The hinges of a prosthetic hand turn on 3 mm stainless pins, through links that are mostly aluminium, and two of these parts line each hinge, 4,000 a year. Most sit in 4.5 mm holes in cheeks as thin as 1.9 mm, with 0.35 mm between each link and its neighbour, and mustn't work their way out. A hinge sees up to 530 N in daily use and 2,500 N once, when a safety pin breaks; there are no seals against sweat and dust.

Phosphor bronze tolerates dirt and scarce grease, and a small flanged bush is a bar-lathe part, turned complete. The body is 1.9 mm long, so it ends flush with the far side of the thinnest cheek, and 4.54 mm across for a press fit in the 4.5 mm hole, with a 0.3 mm chamfer to start it. Pressing closes the bore from 3.08 to about 3.05 mm, which leaves running play on the pin.

The flange is 6 mm across and 0.3 mm thick. It lies between the two links, so the neighbour keeps the bush in, and it takes their side rubbing with 0.05 mm to spare.

Two bushes share 530 N over 2.2 mm of length each: 265 / (3.05 x 2.2) = 39 MPa in use, and 186 MPa in the one overload.

The part in CadQuery (millimetres):

```python
"""Bush. Its flange lies between the two links, so that it cannot work out"""

import cadquery as cq

BUSH_D, BUSH_LENGTH, BUSH_FLANGE_D, BUSH_FLANGE = 4.5, 1.9, 6, 0.3
BUSH_PRESS = 0.04
BUSH_BORE = 3.08
LEAD_IN = 0.3

bush = (
    cq.Workplane("XY")
    .circle((BUSH_D + BUSH_PRESS) / 2)
    .extrude(-BUSH_LENGTH)
    .faces("<Z")
    .edges()
    .chamfer(LEAD_IN)
)
flange = cq.Workplane("XY").circle(BUSH_FLANGE_D / 2).extrude(BUSH_FLANGE)
bore = cq.Workplane("XY").circle(BUSH_BORE / 2).extrude(5, both=True)

result = bush.union(flange).cut(bore)
```
